- Turns a hollow gripper wrist from a motor pinion, in oil.
- Datum: the wrist's rear face, 40 mm across; distances run rearward.
- Pinion: module 1, 20 teeth, 8 mm wide, at 16–24. Its axis is 37 mm from the wrist's.
- The wrist's face has three M3 threads on a 34 mm circle, and a 28 mm bore in which a bearing's outer ring (28 mm) lies 1 mm deep. That ring must be held in.
- A 15 mm nut turns inside on the same axis. It has a circlip 21.5 mm across, and an M4 set screw at 13.5 that must be reached from the side.
- A fixed Hall switch at radius 22 mm, with its face at 25, needs a 4 × 2 mm magnet to pass it.
- Torque: 7 N m, peak 9.
- 20 a year.

A 37 mm centre distance and a 20-tooth pinion leave 54 teeth. The peak of 9 N m is 333 N at the 27 mm pitch radius, or about 100 N/mm² at the root of an 8 mm tooth. Heat-treated 42CrMo4 carries that easily, and the oil keeps it from rusting. It is turned from bar, then hobbed.

Gear and hub are one piece. A 40 mm boss reaches forward to the wrist's face, and a pilot of 27.96 mm goes 1 mm further. The pilot centres the wheel and presses on the bearing's outer ring, so no separate retainer is needed.

The 23 mm bore clears the nut's circlip. Three long M3 screws, countersunk in the rear face, hold the wheel to the wrist. A 4.5 mm hole in the boss lets a key through to the set screw. The magnet sits in a pocket in the rear face, 1 mm from the switch.

CAD program (build123d, mm):

```python
"""Roll wheel. Its pilot also holds the nut's bearing in the wrist.

z = 0 is the wheel's rear face, 24 mm behind the wrist's rear face; z runs forward, toward the wrist.
"""

import math
from build123d import *

MODULE = 1
WHEEL_TEETH = 54
GEAR_W = 8
BACKLASH = 0.08
GEAR_X = 263
WRIST_X = 287
WHEEL_PCD = 34
HOME_SWITCH = (22, 180)
PITCH = {3: 0.5, 4: 0.7, 5: 0.8, 6: 1, 8: 1.25, 10: 1.5}
CLEAR = {3: 3.4, 4: 4.5, 5: 5.5, 6: 6.6, 8: 9, 10: 11}
SUNK_HEAD = {d: 2.24 * d for d in PITCH}
UP = (Align.CENTER, Align.CENTER, Align.MIN)
DOWN = (Align.CENTER, Align.CENTER, Align.MAX)
SIDES = (-1, 1)  # the two flanks of a tooth


def sin(degrees):
    return math.sin(math.radians(degrees))


def cos(degrees):
    return math.cos(math.radians(degrees))


def tan(degrees):
    return math.tan(math.radians(degrees))


def ring_of(diameter, angles, centre=(0, 0)):
    return [(centre[0] + diameter / 2 * cos(a), centre[1] + diameter / 2 * sin(a)) for a in angles]


def frame(origin, z, x=None):
    return Plane(origin=origin, z_dir=z, x_dir=x).location


def radial(diameter, angle, z):
    """On a cylinder about z, pointing outward."""
    return Rot(0, 0, angle) * frame((diameter / 2, 0, z), (1, 0, 0), (0, 0, 1))


HOME_AT = ring_of(2 * HOME_SWITCH[0], HOME_SWITCH[1:])[0]


def teeth(count):
    """Outline of an involute spur gear, 20 degrees, with a tooth on x."""
    pitch = MODULE * count / 2
    base, root, tip = pitch * cos(20), pitch - 1.25 * MODULE, pitch + MODULE

    def half_width(r):
        pressure = math.acos(min(base / r, 1))
        return math.degrees((math.pi * MODULE / 2 - BACKLASH) / (2 * pitch) + tan(20) - math.radians(20) - math.tan(pressure) + pressure)

    def point(r, angle):
        return r * cos(angle), r * sin(angle)

    with BuildSketch() as gear:
        with BuildLine():
            for k in range(count):
                mid = 360 / count * k
                for s in SIDES:
                    ThreePointArc(*[point(r, mid + s * half_width(r)) for r in (root, pitch - 0.2 * MODULE, tip)])
                Line(point(tip, mid - half_width(tip)), point(tip, mid + half_width(tip)))
                Line(point(root, mid + half_width(root)), point(root, mid + 360 / count - half_width(root)))
        make_face()
    return gear.sketch


NUT_SET_Z = 10.5
WHEEL_ANGLES = (0, 120, 240)

length = WRIST_X - GEAR_X
with BuildPart() as wheel:
    extrude(teeth(WHEEL_TEETH), GEAR_W)
    Cylinder(20, length, align=UP)
    Cylinder(13.98, length + 1, align=UP)
    Cylinder(11.5, length + 1, align=UP, mode=Mode.SUBTRACT)
    with Locations(*[frame((x, y, 0), (0, 0, -1)) for x, y in ring_of(WHEEL_PCD, WHEEL_ANGLES)]):
        CounterSinkHole(CLEAR[3] / 2, SUNK_HEAD[3] / 2, counter_sink_angle=90)
    with Locations(radial(40, 180, NUT_SET_Z)):
        Cylinder(CLEAR[4] / 2, 10, align=DOWN, mode=Mode.SUBTRACT)  # way in for the nut's set screw
    with Locations(HOME_AT):
        Cylinder(2.05, 2, align=UP, mode=Mode.SUBTRACT)  # for the home switch's magnet

result = wheel.part
```
